Three servomotors of 13 kg and 39 N m peak stand in a row on the back of a robot's forearm, and this part carries them. With x across and y along the row from the middle shaft, the shafts lie at y = 0 and ±150 mm. Each motor has a 142 mm square flange, a 130 mm pilot 4 mm high and four M10 screws on a 165 mm circle, and must seat 20 mm behind the arm's rear face. That face is 200 x 476 mm, with M10 threads at x = ±85, y = ±75 and ±195, and 8 mm dowels at (-85, 0) and (85, 20). Rigid 50 mm couplings on the outer shafts end 14 mm behind the face. The belts inside must be set with the outer motors fitted. 1,500 a year.

Rigid couplings forgive little, so the three pilots and the dowel holes have to lie true to each other. I cast one plate in A356 in a gravity die, with 3° draft on its edge, mill both faces to 20 mm and bore the seats.

The outer seats are 130 mm wide and 5 mm deep, with a 56 mm hole behind that clears the coupling by 3 mm. The middle seat is open at 130 mm right through: with that motor off, a hand and a gauge reach both belts. Webs of 20 mm remain between the seats.

Motor screws thread through the full plate. The plate's own eight screws sit in counterbores 10 mm deep, outside the motor flanges. One dowel has a round hole. The other has a slot 2 mm longer than wide, pointing at the first, so it fixes the angle without fighting over the distance.

The model, in OpenSCAD:

```openscad
// Motor plate.

$fn = 96;

EPS = 0.01;
LEAD_IN = 0.8;
PLAY = 0.06;  // on the diameter of a spigot
DOWEL = 8;
SLOT_ROOM = 2;  // along the radius: a spigot or a first dowel places a piece, and the pin in the slot only clocks it

// IEC 60072 flange FF165
PILOT = 130;
CIRCLE = 165;
SCREW = 10;

PLATE_THICK = 20;
DRAFT = 3;
MOTOR_PITCH = 150;
COUPLING_D = 50;
PLATE_HOLES = [for (x = [-85, 85], y = [-195, -75, 75, 195]) [x, y]];
PLATE_HOLE_D = 11;  // ISO 273, M10
PLATE_HOLE_SEAT = [18, 10];  // a counterbore's diameter and depth
PLATE_PIN_HOLE = [-85, 0];
PLATE_PIN_SLOT = [85, 20];
PIN_D = DOWEL + PLAY / 2;
THROUGH = PLATE_THICK + EPS;

// A cast pad round four corners w by h apart, r at its top.
module drafted(w, h, r, depth, draft) {
    grown = depth * tan(draft);
    hull()
        for (x = [-w / 2, w / 2], y = [-h / 2, h / 2])
            translate([x, y, 0])
                cylinder(h = depth, r1 = r + grown, r2 = r);
}

// Down from z = 0.
module drill(d, depth) {
    translate([0, 0, -depth])
        cylinder(h = depth + EPS, d = d);
}

// One step of a bore, from top down to depth, with a lead-in at its mouth.
module bore(d, top, depth) {
    rotate_extrude($fn = 192)
        polygon([
            [0, -depth],
            [d / 2, -depth],
            [d / 2, -top - LEAD_IN],
            [d / 2 + LEAD_IN, -top],
            [d / 2 + LEAD_IN, -top + EPS],
            [0, -top + EPS]
        ]);
}

// A slot at `spot` that points to `centre`.
module radial_slot(spot, d, depth, centre = [0, 0]) {
    way = spot - centre;
    translate(spot)
        rotate(atan2(way.y, way.x))
            hull()
                for (x = [-SLOT_ROOM / 2, SLOT_ROOM / 2])
                    translate([x, 0, 0])
                        drill(d, depth);
}

difference() {
    drafted(132, 408, 33, PLATE_THICK, DRAFT);

    translate([0, 0, PLATE_THICK]) {
        // the two outer seats, then the middle one; both belts are set through the last
        for (y = [-MOTOR_PITCH, MOTOR_PITCH])
            translate([0, y, 0]) {
                bore(PILOT, 0, 5);
                bore(COUPLING_D + 6, 5, THROUGH);
            }
        bore(PILOT, 0, THROUGH);

        for (spot = PLATE_HOLES)
            translate(spot) {
                drill(PLATE_HOLE_SEAT[0], PLATE_HOLE_SEAT[1]);
                drill(PLATE_HOLE_D, THROUGH);
            }

        translate(PLATE_PIN_HOLE)
            drill(PIN_D, THROUGH);

        // motor screws, threaded right through
        for (y = [-MOTOR_PITCH, MOTOR_PITCH, 0], turn = [45 : 90 : 315])
            translate([CIRCLE / 2 * cos(turn), y + CIRCLE / 2 * sin(turn), 0])
                drill(SCREW, THROUGH);

        radial_slot(PLATE_PIN_SLOT, PIN_D, THROUGH, PLATE_PIN_HOLE);
    }
}
```
